This is the last piece of a robot arm, the one grippers bolt to. 2,000 a year, IP54.

Heights run back from the tool face; angles are counter-clockwise seen from the arm, from the gripper's pin. The face follows ISO 9409-1-50-4-M6: 63 h8 boss, 31.5 H7 recess, four M6 and a 6 H7 pin hole on a 50 mm circle.

At 33 mm it meets a ring 79 mm across with a 57.95 mm spigot 2 mm long, eight M2.5 threads on a 70 circle (first at 22.5°) and a 3 mm pin on a 64 circle at 90°, 3.5 proud. Flange sealant on the ring's face closes the joint. A 53 mm circuit board on that ring needs the space inside.

At 22 mm height it carries a button (M12 × 0.75, 14 mm head) at 0° and a socket (M10 × 0.75, hexagon 14 mm across its corners) at 270°. Load: 5 kg, centred 50 mm out, and 28 N m about the axis.

The standard fixes the front, so the work is to hollow out the back without weakening it. I turn a cup from 6061-T6 and mill and drill the rest, then anodise it with the close fits masked.

The 58 mm bore runs 19.5 mm deep for the board. That leaves 13.5 mm of metal for the M6 threads, which are 8 deep with drills to 10. The floor of the 31.5 recess is thin, at 1.5 mm, but it carries nothing. The wall between the bore and the 3 mm pin's hole is as thin, but that pin only sets the angle, and the screws' grip takes the torque.

The boss stands 6.5 mm proud. Behind it, the 8 mm step takes eight countersunk M2.5 screws that lie flush, outside the gripper's face. At about 1 kN each and 0.15 friction they hold 8 × 1,000 × 0.15 × 0.035 = 42 N m, against 28.

Button and socket get flat spot faces, 15 and 19 mm across, and about 9 mm of thread through the wall.

The part in CadQuery (millimetres):

```python
"""Tool flange. The tool face is at z = -46, and z runs back into the arm: a height in the brief is z + 46."""

import cadquery as cq

TOOL_OFFSET = 100  # J5 to the tool face
LEAD_IN = 0.4
EDGE = 0.3
REAM_STOCK = 0.2
HEAD_SINK = 0.15  # countersunk heads, under their face
PITCH = 1
CLEARANCE = 2.9
SUNK_HEAD = 5.6  # ISO 10642: head
DOWEL_PROUD = 2.5
DOWEL_HOLE = 3.02
BRANCH_Z, RECESS, OUTPUT_PCD = 54, 5, 64

TOOL_D, TOOL_SPLIT, TOOL_STEP = 79, -13, -39.5
TOOL_FACE = BRANCH_Z - TOOL_OFFSET
BOSS_D, TOOL_RECESS, TOOL_RECESS_DEPTH, TOOL_PCD, TOOL_THREAD, TOOL_PIN, TOOL_HOLE_DEPTH = 63, 31.5, 12, 50, 6, 6, 8  # ISO 9409-1-50-4-M6
SLEEVE_PCD = 70
SLEEVE_SCREWS = 8
SLEEVE_ANGLE = 22.5
TOOL_BORE = 58
TOOL_FLOOR = -32.5
TOOL_DOWEL = 14  # passes the ring, and clocks both the joint and the flange
PORT_Z, PORT_SEAT, PORT_SPOT, PORT_TAIL = -24, 38, 15, 13
BUTTON_THREAD = 12
SOCKET_THREAD = 10
SOCKET_SPOT = 19

TOOL_DOWEL_Z = DOWEL_PROUD - RECESS - TOOL_DOWEL
TOOL_DOWEL_DEPTH = TOOL_SPLIT - TOOL_DOWEL_Z + 0.5


def down(z):
    return cq.Workplane(cq.Plane(origin=(0, 0, z), xDir=(1, 0, 0), normal=(0, 0, -1)))


# (radius, z) corners: up the outside, then down the bore and the recess
floor = TOOL_FACE + TOOL_RECESS_DEPTH
profile = [
    (BOSS_D / 2 - EDGE, TOOL_FACE),
    (BOSS_D / 2, TOOL_FACE + EDGE),
    (BOSS_D / 2, TOOL_STEP),
    (TOOL_D / 2 - EDGE, TOOL_STEP),
    (TOOL_D / 2, TOOL_STEP + EDGE),
    (TOOL_D / 2, TOOL_SPLIT - EDGE),
    (TOOL_D / 2 - EDGE, TOOL_SPLIT),
    (TOOL_BORE / 2 + LEAD_IN, TOOL_SPLIT),
    (TOOL_BORE / 2, TOOL_SPLIT - LEAD_IN),
    (TOOL_BORE / 2, TOOL_FLOOR),
    (0, TOOL_FLOOR),
    (0, floor),
    (TOOL_RECESS / 2, floor),
    (TOOL_RECESS / 2, TOOL_FACE + LEAD_IN),
    (TOOL_RECESS / 2 + LEAD_IN, TOOL_FACE),
]
flange = (
    cq.Workplane("XZ")
    .polyline(profile)
    .close()
    .revolve(360, (0, 0, 0), (0, 1, 0))
    .rotate((0, 0, 0), (0, 0, 1), 180)
)

# tool threads, each with its tap drill two pitches deeper
flange = (
    flange.copyWorkplane(down(TOOL_FACE))
    .polarArray(TOOL_PCD / 2, 45, 360, 4)
    .cskHole(TOOL_THREAD, TOOL_THREAD + 2 * LEAD_IN, 90, depth=TOOL_HOLE_DEPTH)
    .copyWorkplane(down(TOOL_FACE))
    .polarArray(TOOL_PCD / 2, 45, 360, 4)
    .hole(TOOL_THREAD - PITCH, TOOL_HOLE_DEPTH + 2 * PITCH)
)

# tool pin: a blind reamed hole, and its drill a little deeper
flange = (
    flange.copyWorkplane(down(TOOL_FACE))
    .pushPoints([(TOOL_PCD / 2, 0)])
    .cskHole(TOOL_PIN, TOOL_PIN + 2 * LEAD_IN, 90, depth=TOOL_HOLE_DEPTH)
    .copyWorkplane(down(TOOL_FACE))
    .pushPoints([(TOOL_PCD / 2, 0)])
    .hole(TOOL_PIN - REAM_STOCK, TOOL_HOLE_DEPTH + 1)
)

# dowel to the joint
split = cq.Workplane("XY", origin=(0, 0, TOOL_SPLIT))
flange = (
    flange.copyWorkplane(split)
    .pushPoints([(0, OUTPUT_PCD / 2)])
    .hole(DOWEL_HOLE, TOOL_DOWEL_DEPTH)
    .copyWorkplane(split)
    .pushPoints([(0, OUTPUT_PCD / 2)])
    .hole(round(DOWEL_HOLE, 1) - REAM_STOCK, TOOL_DOWEL_DEPTH + 1)
)

# sleeve screws
flange = (
    flange.copyWorkplane(down(TOOL_STEP))
    .polarArray(SLEEVE_PCD / 2, SLEEVE_ANGLE, 360, SLEEVE_SCREWS)
    .cskHole(CLEARANCE, SUNK_HEAD + 2 * HEAD_SINK, 90)
)

# button and socket ports
button = cq.Workplane("YZ", origin=(PORT_SEAT + 2, 0, PORT_Z))
socket = cq.Workplane("XZ", origin=(0, -PORT_SEAT - 2, PORT_Z))
for port, thread, spot in ((button, BUTTON_THREAD, PORT_SPOT), (socket, SOCKET_THREAD, SOCKET_SPOT)):
    flange = (
        flange.copyWorkplane(port)
        .pushPoints([(0, 0)])
        .cboreHole(thread, spot, 2, depth=PORT_TAIL)
    )

result = flange
```
